Two small poppet valves in a vacuum station are opened by air and shut by a spring. Each has one of these pistons on its spindle. Heights are from the spindle's shoulder, on which the piston stands.

- Barrel bore 40 mm; O-ring 36×2.4 mm.
- Spindle: 10 mm thick below the shoulder, then a 6 mm shank with a 4.5×1 mm O-ring at 4 mm. M6 thread from 10 mm up, with a lock nut.
- Closing spring, 23.1 mm inside and 29.5 mm outside, seated at 10 mm: 226 N shut, 334 N open.
- Ring magnet, 30×38×2 mm, with its top at 10 mm, for a switch outside the barrel.
- A fixed sleeve, 13×21 mm, ends at 25 mm and must stop the piston after 12 mm.
- Air from below, up to 0.7 MPa × 1,178 mm² = 825 N.
- 240 a year.

A 10 mm disc with a 3 mm boss does the work. The boss, 22.5 mm across, centres the spring and is also the stop: its top at 13 mm meets the sleeve at 25 mm after 12 mm. There it bears (825 - 334) N / 214 mm² = 2.3 MPa, which is low for 6061-T6. The piston is turned, since every feature is round about one axis.

The disc is 39.7 mm across, 0.15 mm clear of the barrel all round. Its groove lies at mid-height and squeezes the O-ring from 2.4 to 2 mm.

The magnet sits on a 2 mm step cut into the upper rim. The land inside the step is 29.9 mm across, so the 29.5 mm spring presses on aluminium and not on the brittle magnet. Between step and groove, 1.4 mm of metal remains.

The 6.1 mm bore opens in a 40° cone to 7.2 mm at the underside. The shank's O-ring is 6.5 mm outside and would otherwise catch on the edge.

The part in build123d (millimetres):

```python
"""Small piston. The mouth of its bore is a cone that leads in the O-ring on the poppet's shank."""

import math
from collections import namedtuple
from build123d import *

Ring = namedtuple("Ring", "bore cord")
Tube = namedtuple("Tube", "outside bore length")


def tan(angle):
    return math.tan(math.radians(angle))


SLIP = 0.1
GROOVE_WIDTH = 1.35
CENTRE = [(0, 0)]
ACTUATOR_BORE = 40
SMALL_PISTON = Tube(39.7, 6.1, 10)
SPRING_PILOT = Tube(22.5, 0, 3)
SMALL_PISTON_RING, PISTON_MAGNET = Ring(36, 2.4), Tube(38, 30, 2)
SHANK_LEAD_L = 1.5
SHANK_LEAD_ANGLE = 20


def turn(profile, mode=Mode.ADD, on=Plane.XY):
    """Revolves (radius, height) or (radius, height, corner radius) points about the plane's normal."""
    revolve(outline(profile, Plane(on.origin, on.x_dir, -on.y_dir)), Axis(on.origin, on.z_dir), mode=mode)


def outline(points, on=Plane.XY):
    with BuildSketch(on) as sketch:
        with BuildLine():
            Polyline(*[point[:2] for point in points], close=True)
        make_face()
        for x, y, radius in (point for point in points if len(point) == 3):
            fillet(sketch.vertices().sort_by_distance((x, y, 0))[0], radius)
    return sketch.sketch


def disc(d, z0, z1, at=CENTRE, on=Plane.XY, bore=0, mode=Mode.ADD):
    with BuildSketch(on.offset(z0)) as sketch:
        with Locations(*at):
            Circle(d / 2)
            if bore:
                Circle(bore / 2, mode=Mode.SUBTRACT)
    extrude(sketch.sketch, z1 - z0, dir=on.z_dir, mode=mode)


def drill(d, z0, z1, at=CENTRE, on=Plane.XY, bore=0):
    disc(d, z0, z1, at, on, bore, Mode.SUBTRACT)


def groove_width(ring):
    return round(GROOVE_WIDTH * ring.cord, 1)


def rim_groove(ring, z):
    drill(ring.bore + 2 * ring.cord, z - groove_width(ring) / 2, z + groove_width(ring) / 2, bore=ring.bore)


bore = SMALL_PISTON.bore / 2
with BuildPart() as piece:
    disc(SMALL_PISTON.outside, 0, SMALL_PISTON.length)
    disc(SPRING_PILOT.outside, 0, SMALL_PISTON.length + SPRING_PILOT.length)
    drill(SMALL_PISTON.bore, 0, SMALL_PISTON.length + SPRING_PILOT.length)
    turn([(bore, 0), (bore + SHANK_LEAD_L * tan(SHANK_LEAD_ANGLE), 0), (bore, SHANK_LEAD_L)], Mode.SUBTRACT)
    rim_groove(SMALL_PISTON_RING, SMALL_PISTON.length / 2)
    drill(ACTUATOR_BORE, SMALL_PISTON.length - PISTON_MAGNET.length, SMALL_PISTON.length, bore=PISTON_MAGNET.bore - SLIP)

result = piece.part
```
